- Function: hold a cocked air piston and let it go when a line or a finger pulls.
- Datum: cylinder axis; x toward the barrel, z outward. All positions are (x, z).
- Pivot: a fixed steel pin, 2 diameter, at (2, 16.2). The slot for the trigger is 6.6 wide with its floor at z 12.5 up to x 24, and deeper beyond. Above it, a cable tie at x -1 leaves room to z 19, and a servo to z 20 as far as x 10.5.
- Piston: pushes toward +x with 23 N. Its catch flange has a radius of 10.75, with a waist of radius 8.5 in front. The catch must sit near x -14, through a window from x -15.8 to -10.
- In cocking, the flange comes from +x and must lift the catch by itself.
- Return spring: 4 outside, standing at x 28 from z 5.5, 14 long.
- Pull line: at (32, 27), about 7.6 N, toward the cylinder.
- Barrel: 16 diameter, its axis through (40, -16) and leaning 17° from z toward +x. The guard's inner face runs parallel to the axis, 28.5 from it on the trigger's side; the finger piece stands between the two.
- Travel: 11° at most, with a stop on the body near x 34, a face from (31.2, 11.95) to (35.8, 11.05).
- Make one per year; dry indoor use.

The catch has to hold 23 N yet release under a light pull. Its face is therefore nearly an arc about the pin, so the piston's push runs almost through the pivot and hardly turns the trigger. An undercut of 2° where the flange bears, growing to almost 5° at the tip, makes the push draw the catch in, not out.

The tip reaches down to z 9, which gives 1.75 mm of hold on the flange and 0.5 mm of room over the waist. The tip lies about 15 mm behind the pin, so it clears after 6.5° of the 11°. The catch's other side is a ramp, which the flange rides under in cocking.

The profile is flat, 6 mm wide in the 6.6 mm slot, and printed in nylon lying on its side, so the layers follow the profile. The pin hole is 2.3 mm. A toe near x 34 lands on the body under the finger, so a hard pull doesn't bend the long arm. A blind 4.4 mm hole holds the spring.

The model, in OpenSCAD:

```openscad
// Trigger.

$fn = 96;

BARREL_AT = [40, 0, -16];
BARREL_LEAN = 17;
GUARD_IN = -28.5;
CHANNEL_FLOOR = 12.5;
PIVOT_X = 2;
PIVOT_Z = 16.2;
TRIGGER_PIN = 2;
TRIGGER_W = 6;
TRIGGER_TOE = [[31.5, 17.6], [36.2, 17.6]];  // lands on the body, right under the finger
RETURN_X = 28;
RETURN_Z = 5.5;
RETURN_L = 14;
RETURN_D = 4;
LINE_EYE = [32, 27];

// A point of the barrel's side view (n from its axis toward +x, s along it) in the cylinder's side view.
function in_barrel(n, s) = [
    BARREL_AT[0] + n * cos(BARREL_LEAN) + s * sin(BARREL_LEAN),
    BARREL_AT[2] - n * sin(BARREL_LEAN) + s * cos(BARREL_LEAN)
];

function turned(p, a) = [p[0] * cos(a) - p[1] * sin(a), p[0] * sin(a) + p[1] * cos(a)];

// The points of an arc from a through b to c, without a itself.
function arc(a, b, c, steps = 32) =
    let (
        half = atan2(cross(b - a, c - b), (b - a) * (c - b)),
        centre = (a + c) / 2 + turned(c - a, 90) / (2 * tan(half))
    )
    [for (i = [1:steps]) centre + turned(a - centre, 2 * half * i / steps)];

// A cylinder across the trigger, centred on its middle plane.
module cross_rod(d, at, length) {
    translate([at[0], 0, at[1]])
        rotate([90, 0, 0])
            cylinder(d = d, h = length, center = true);
}

r = CHANNEL_FLOOR;

// its face is nearly an arc about the pin, undercut by 2 degrees where the flange bears and almost 5 at the tip; its back is the cocking ramp
hook = concat(
    [[-14.4, 12.3]],
    arc([-14.4, 12.3], [-14, 10.8], [-13.4, 9]),
    [[-12.8, 9], [-10.6, 11.6]]
);

profile = concat(
    [[-14.4, 15.8]],
    hook,
    [[-10.6, r], [-7, r], [-4.5, 13.8], [PIVOT_X, 13.6], [18, 16.3], [25, 17.5]],
    TRIGGER_TOE,
    [in_barrel(-12.8, 33), in_barrel(-12.8, 42.8)],
    arc(in_barrel(-12.8, 42.8), in_barrel(-19, 41.6), in_barrel(GUARD_IN + 0.8, 44)),
    [in_barrel(GUARD_IN + 0.8, 30), [PIVOT_X, 18.5]]
);

difference() {
    rotate([90, 0, 0])
        linear_extrude(height = TRIGGER_W, center = true)
            polygon(profile);

    cross_rod(TRIGGER_PIN + 0.3, [PIVOT_X, PIVOT_Z], 2 * r);

    translate([RETURN_X, 0, r])
        cylinder(d = RETURN_D + 0.4, h = RETURN_Z + RETURN_L - r);

    cross_rod(1.4, LINE_EYE, 2 * r);  // for the line

    // dimples
    for (at = [in_barrel(-25, 39.5), in_barrel(-15.5, 38.5)], side = [-1, 1])
        translate([at[0], side * (TRIGGER_W / 2 - 0.6), at[1]])
            rotate([-90 * side, 0, 0])
                cylinder(d = 1.6, h = TRIGGER_W / 2 + 0.6);
}
```
